Inside a robot's sheet-metal bay, a cross wall has to brace roof and floor and carry electronics. The same wall is used at four places in each robot, so 40 a year.

Take z outboard from the robot's middle plane and y from the bay's mid-height. Roof and floor have their inner faces at y ±48. Their 2 mm flanges turn inward at z 19 to 21, down to y ±19, and at z 184 to 186, down to y ±31. M3 screws come through roof and floor into the wall's edges at z 68 and 132.

The wall takes boards 88 mm wide that begin at z 30 and are 120 or 150 mm long. Their M3 holes lie 5 mm in from the edges. Cables as well as a hand must get past behind the boards. A step edge can press on the roof or floor with 560 N, and the boards give off some heat.

The edge screws set the thickness: 6 mm leaves metal on both sides of an M3 thread. I cut the wall by laser from flat 6061 plate, which also spreads the boards' heat, then drill and tap it.

The outline fits between roof and floor at y ±48 and is notched at its four corners for their flanges. The step load then passes from one sheet to the other round the middle window: along the bars above and below it, and through the posts at its ends.

Both board lengths start at z 30, so they share the holes at z 35. The others lie at z 145 and 175, all at y ±39. Six threads therefore serve every position, and one part does for all four places.

A window through the middle, 150 mm long and 60 mm high, lets cables and a hand through. The bars above and below it are 18 mm deep, so the 7.5 mm threads of the edge screws have solid metal around them.

The step load limits the window's height. With 560 N at the middle of the 150 mm window, a bar that rests on the end posts takes 560 × 150 / 4 = 21,000 N mm. Its section modulus is 6 × 18² / 6 = 324 mm³, which gives 65 MPa, and 6061-T6 yields at 276 MPa. The posts, 7 to 9 mm wide, are too slim to clamp its ends. A window that widens to 86 mm between the edge screws would save a little weight, but its bars would be only 5 mm deep there, with 25 mm³ and 840 MPa.

The part in CadQuery (millimetres):

```python
"""Bulkhead."""

import cadquery as cq

SPINE_T = 19
BAY_Y = 50
BAY_AT = 186
PAN_T = 2
PAN_IN = 31
PAN_OUT = 19
WALL_T = 6
WALL_SCREW_AT = (68, 132)
WALL_Y = BAY_Y - PAN_T
BOARD_FROM = 30
DRIVER_L = 120
POWER_L = 150
BOARD_W = 88
BOARD_INSET = 5
THREAD_PITCH = {2: 0.4, 3: 0.5, 4: 0.7, 5: 0.8, 6: 1, 8: 1.25, 12: 1.5}
TAP_DRILL = {2: 1.6, 3: 2.5, 4: 3.3, 5: 4.2, 6: 5, 8: 6.8, 12: 10.5}


def board_holes(length):
    return [(sx * (length / 2 - BOARD_INSET), sy * (BOARD_W / 2 - BOARD_INSET)) for sx in (-1, 1) for sy in (-1, 1)]


def wall_holes(*lengths):
    """For boards of these lengths, which all begin at one station."""
    return sorted({(BOARD_FROM + length / 2 + x, y) for length in lengths for x, y in board_holes(length)})


def wall_outline():
    """The wall lies in XY: X is the station, the brief's z outboard from the robot's middle plane, and Y the height from the bay's mid-height. It is notched for the flanges of roof and floor."""
    near, far = SPINE_T + PAN_T + 0.3, BAY_AT - PAN_T - 0.3
    half = [(SPINE_T, BAY_Y - PAN_IN - 0.5), (near, BAY_Y - PAN_IN - 0.5), (near, WALL_Y - 3), (near + 3, WALL_Y)]
    half += [(far - 3, WALL_Y), (far, WALL_Y - 3), (far, BAY_Y - PAN_OUT - 0.5), (BAY_AT, BAY_Y - PAN_OUT - 0.5)]
    return [(x, -y) for x, y in half] + half[::-1]


def wall_pocket():
    x0, x1 = SPINE_T + 9, BAY_AT - 8
    return (
        cq.Workplane("XY", origin=((x0 + x1) / 2, 0, 0))
        .rect(x1 - x0, 60)  # no higher: the bars above and below bear the step load
        .extrude(WALL_T)
        .edges("|Z")
        .fillet(6.2)
    )


WALL_THREAD = 7.5


def wall_screws(size):
    """The tapped holes in the wall's upper edge."""
    places = [(x, 0) for x in WALL_SCREW_AT]
    return (
        cq.Workplane("XZ", origin=(0, WALL_Y, WALL_T / 2))
        .pushPoints(places)
        .circle(size / 2)
        .extrude(WALL_THREAD)
        .pushPoints(places)
        .circle(TAP_DRILL[size] / 2)
        .extrude(WALL_THREAD + 3 * THREAD_PITCH[size])
    )


def make_bulkhead():
    screws = wall_screws(3)
    return (
        cq.Workplane("XY")
        .polyline(wall_outline())
        .close()
        .extrude(WALL_T)
        .cut(wall_pocket())
        .cut(screws)
        .cut(screws.mirror("XZ"))
        .pushPoints(wall_holes(DRIVER_L, POWER_L))
        .circle(3 / 2)
        .cutThruAll()
    )


result = make_bulkhead()
```
